A side tank on a drill rig hangs on the chassis rail at two levels 480 mm apart, and this part makes the connection at one level, between the tank's 4 mm wall and the rail's outer face, 20 mm away. The rail is 12 mm thick and has two 17.5 mm holes at each level, 200 mm apart on a horizontal line; spanners reach them only from the rail's inner side, and the tank wall must not be pierced. A full tank with a person on its step puts up to 7 kN of pull and 5 kN of shear on one level when the rig jolts; 160 pieces a year.

Nobody can hold a nut behind the tank, so the thread has to be in the part itself. It is a 20 mm S355 plate, laser-cut to 270 × 70 mm, with two M16 threads 200 mm apart. It is welded to the tank wall round its edge.

The plate fills the gap, so tank and rail are clamped face to face. An M16 × 30 bolt passes the 12 mm rail and leaves 18 mm in the thread, more than its own diameter, and ends 2 mm short of the tank wall.

The pull is 3.5 kN a bolt, which is little for M16. The length matters more: 35 mm beyond each bolt spreads the load over a thin wall that would otherwise bend sharply at the weld. Corners are rounded to 8 mm so that the weld runs round without a stop.

CAD program (CadQuery, mm):

```python
"""Tank pad."""

import cadquery as cq

HEAVY = 20
TANK_BOLT_Y = (1540, 1740)

x0, x1 = TANK_BOLT_Y[0] - 35, TANK_BOLT_Y[1] + 35

result = (
    cq.Workplane("XY")
    .center((x0 + x1) / 2, 0)
    .rect(x1 - x0, 70)
    .extrude(HEAVY)
    .edges("|Z")
    .fillet(8)
    .cut(
        cq.Workplane("XY")
        .pushPoints([(y, 0) for y in TANK_BOLT_Y])
        .circle(8)  # M16
        .extrude(HEAVY)
    )
)
```
